On each side of the right-hand plane magazine, tie the foot of the front post to the foot of the rear one. The posts are 12.7 mm square aluminium tubes, 282 mm apart between middles, and their outer faces are flush. Heights count from the posts' feet. An M3 bolt already runs through each post from front to back, 10.9 mm up, and yours mustn't hit it. People grab the magazine here, so reckon with 50 N in the middle, downward. The robot lives indoors. Two of these a year.

The tie is a 9.525 x 12.7 mm tube of 6063, 1.5 mm in the wall, laid along the posts' outer faces with its lower side level with their feet. The taller side stands upright, because the hand presses down. With 50 N in the middle of 282 mm, 3.5 N m over 178 mm³ is 20 MPa, and the sag is 0.3 mm.

One M3 bolt at each end passes through tube and post. Its 3.4 mm hole is 5.35 mm above the feet, 1 mm below the tube's middle. The front-to-back bolt crosses 5.6 mm higher, so the two 3 mm shanks pass with 2.6 mm between them.

The tube can't be fastened without its two bolt holes. Each goes straight through both upright walls, 6.35 mm from the end and 5.35 mm above the lower side.

Sawn square at 294.7 mm, the tube ends flush with the posts' front and rear faces. It is the same from either end, so one piece serves both sides.

The part in FreeCAD (millimetres):

```python
"""Stringer. x runs along the tube and z up; the origin is the tube's middle, 6.35 mm above the posts' feet."""

import FreeCAD as App
import Part
from FreeCAD import Vector

T10 = 9.525
T12 = 12.7
WALL = 1.5  # tube wall
RIGHT_POST_Y = (-54, 228)
RIGHT_FACE, RIGHT_BACK = RIGHT_POST_Y[0] - T12 / 2, RIGHT_POST_Y[1] + T12 / 2
BOLT_X, BOLT_Z = (RIGHT_POST_Y[1] - RIGHT_POST_Y[0]) / 2, -1  # on the posts' middles, and clear of the bolts that run from front to back

w, h, length = T10, T12, RIGHT_BACK - RIGHT_FACE
outer = Part.makeBox(length, w, h, Vector(-length / 2, -w / 2, -h / 2))
inner = Part.makeBox(length, w - 2 * WALL, h - 2 * WALL, Vector(-length / 2, WALL - w / 2, WALL - h / 2))
tube = outer.cut(inner)

holes = [
    Part.makeCylinder(3.4 / 2, T10 + T12, Vector(x, -T10 / 2, BOLT_Z), Vector(0, 1, 0))
    for x in (-BOLT_X, BOLT_X)
]  # M3 clearance, on through the post

result = tube.cut(holes)
Part.show(result)
```
